This is the vessel of a disposable 2 mL laboratory tube. It stands on a bench or hangs in a rotor. Heights are measured down from its rim.

- Holds 2 mL, level visible, at least 3 mm below the rim; the last drop gathers centrally.
- Closure: right-hand two-start thread, 11.4 x 1.25 mm, 0.4 mm deep, reaching 5.8 mm down. Its edge, 13.1 mm across, ends 7.6 mm down and must touch nothing.
- A rubber ring presses on the rim at 9.3 mm diameter, with 0.15 mm of side play. An 8.3 mm plug enters 1.2 mm.
- Rotor hole 11.0 mm: its wall backs the side, its rim alone takes 530 N axially; 4.4 MPa liquid pressure.
- Must not turn in a rack under 180 N mm; the rack's teeth will follow this part.
- At most 50 mm long and 13.5 mm wide.
- -80 °C storage, 121 °C steam, ethanol, bleach.
- 20 million a year.

Steam at 121 °C and a visible level point to natural medical PP, and 20 million a year to injection moulding.

The barrel is 10.2 mm at the top with a 0.89 mm wall. Bore and outside taper alike at 0.5 degrees, so the wall cools evenly. Hoop stress in the rotor is 4.4 x 3.95 / 0.89 = 20 MPa, against a yield of about 33 MPa.

A 12.8 mm collar rests on the hole's rim: 530 N on 29.7 mm² is 18 MPa. Its top lies 8.2 mm down, 0.6 mm clear of the closure.

The rim is flat from 8.8 to 10.4 mm, so the ring stays on it when off centre. The thread runs 0.6 mm past the closure's, so it cannot bottom.

Fourteen ribs, 10.8 mm across, lock into the rack's teeth. A cone of 45 degrees half angle gathers the last drop, and a hollow skirt round it forms the foot without a thick section. The gate at the cone's tip stays 0.5 mm above the bench.

The model, in CadQuery:

```python
"""Tube. Z runs up from the foot at 0 to the rim at TUBE_H; the brief's heights run down from the rim."""

import cadquery as cq
from math import cos, radians, sin, tan

DRAFT = 0.5
SLOPE = tan(radians(DRAFT))
EDGE_R, FINE_R = 0.2, 0.1
THREAD_D = 11.4
PITCH = 1.25
STARTS = 2
TURNS = 2  # from first catch to sealed
LEAD = PITCH * STARTS
THREAD_L = TURNS * LEAD
RING_CORD = 1
SQUEEZE = 0.21
GLAND = RING_CORD * (1 - SQUEEZE)
CAP_H = 9.6
CAP_GAP = 0.6  # between the sealed cap and the collar, so that the cap ends on its ring
ROOF = 1.2
TUBE_H, BARREL_D = 45, 10.2
COLLAR_D, COLLAR_H = 12.8, 2
RIBS, RIB_D, RIB_W, RIB_L, RIB_R = 14, 10.8, 0.8, 5.1, 0.15
BORE_D, RIM_D = 8.6, 10.4  # the sealing face lies between them
NECK_LEAD_H = 0.8  # at both ends of the thread
TIP_Z, FLOOR_WALL = 0.5, 0.85  # the gate lies this far up inside the skirt
CONE_ANGLE, TIP_R, CONE_BLEND_R = 45, 2.5, 1.5  # half angle and inside radii
SKIRT_WALL, SKIRT_GAP = 0.75, 0.35  # the gap is at the top, between skirt and cone
CAP_Z = TUBE_H + GLAND + ROOF - CAP_H
COLLAR_TOP = CAP_Z - CAP_GAP
COLLAR_Z = COLLAR_TOP - COLLAR_H
FOOT_R = BARREL_D / 2 - COLLAR_Z * SLOPE
FLOOR_Z = TIP_Z + FLOOR_WALL
THREAD_TOP = TUBE_H - NECK_LEAD_H
THREAD_Z = THREAD_TOP - THREAD_L  # where the cap's thread begins when sealed
THREAD_END = THREAD_Z - PITCH / 2  # the neck's runs on, and the cap's up to the ring's seat, so that neither bottoms


def cone_z(r, wall=0):
    """Height of the conical floor at radius r: inside, or outside its wall."""
    angle = radians(CONE_ANGLE)
    return FLOOR_Z + TIP_R - (TIP_R + wall) / sin(angle) + r / tan(angle)


def tip_edge(wall=0):
    """Where the floor's round tip runs into its cone."""
    r = (TIP_R + wall) * cos(radians(CONE_ANGLE))
    return r, cone_z(r, wall)


# Barrel, collar and threaded neck
collar = [(BARREL_D / 2, COLLAR_Z), (COLLAR_D / 2, COLLAR_Z), (COLLAR_D / 2, COLLAR_TOP)]
neck_root = (RIM_D / 2, COLLAR_TOP)
neck = [(RIM_D / 2, THREAD_END - NECK_LEAD_H), (THREAD_D / 2, THREAD_END), (THREAD_D / 2, THREAD_TOP), (RIM_D / 2, TUBE_H)]
collar_roots = cq.selectors.BoxSelector(
    (-THREAD_D / 2, -THREAD_D / 2, COLLAR_Z - 0.1),
    (THREAD_D / 2, THREAD_D / 2, COLLAR_TOP + 0.1),
    boundingbox=True,
)
tube = (
    cq.Workplane("XZ")
    .polyline([(0, 0), (FOOT_R, 0), *collar, neck_root, *neck, (0, TUBE_H)])
    .close()
    .revolve()
    .edges(collar_roots)
    .fillet(EDGE_R)
    .edges(cq.selectors.RadiusNthSelector(-1))
    .fillet(FINE_R)
)

# Bore with its conical floor and rounded mouth
cone_r = BORE_D / 2 - (TUBE_H - cone_z(BORE_D / 2)) * SLOPE
cone_top = (cone_r, cone_z(cone_r))
bore = (
    cq.Workplane("XZ")
    .moveTo(0, FLOOR_Z)
    .lineTo(0, TUBE_H)
    .lineTo(BORE_D / 2, TUBE_H)
    .lineTo(*cone_top)
    .lineTo(*tip_edge())
    .tangentArcPoint((0, FLOOR_Z), relative=False)
    .close()
    .revolve()
    .edges(cq.selectors.RadiusNthSelector(-2))
    .fillet(CONE_BLEND_R)
)
tube = (
    tube.cut(bore)
    .faces(">Z")
    .edges(cq.selectors.RadiusNthSelector(0))
    .fillet(FINE_R)
)

# Hollow between skirt and cone
skirt_r, tip = FOOT_R - SKIRT_WALL, (0, TIP_Z)
top = cone_z(skirt_r - SKIRT_GAP, FLOOR_WALL)
crotch = [(skirt_r - top * SLOPE, top), (skirt_r - SKIRT_GAP, top)]
hollow = (
    cq.Workplane("XZ")
    .moveTo(*tip)
    .lineTo(0, 0)
    .lineTo(skirt_r, 0)
    .lineTo(*crotch[0])
    .lineTo(*crotch[1])
    .lineTo(*tip_edge(FLOOR_WALL))
    .tangentArcPoint(tip, relative=False)
    .close()
    .revolve()
    .faces(">Z")
    .edges()
    .fillet(EDGE_R)
)
tube = tube.cut(hollow)

# Ribs that lock the tube in a toothed rack
rib = (
    cq.Workplane(cq.Plane(((RIB_D - RIB_W) / 2, 0, COLLAR_Z), (1, 0, 0), (0, 0, -1)))
    .placeSketch(cq.Sketch().rect(RIB_W, RIB_W).vertices().fillet(RIB_R))
    .extrude(RIB_L, taper=DRAFT)
    .faces("<Z")
    .edges()
    .fillet(FINE_R)
)
ribs = (
    cq.Workplane("XY")
    .polarArray(0, 90, 360, RIBS)
    .eachpoint(lambda loc: rib.val().moved(loc))
)

result = tube.union(ribs)
```
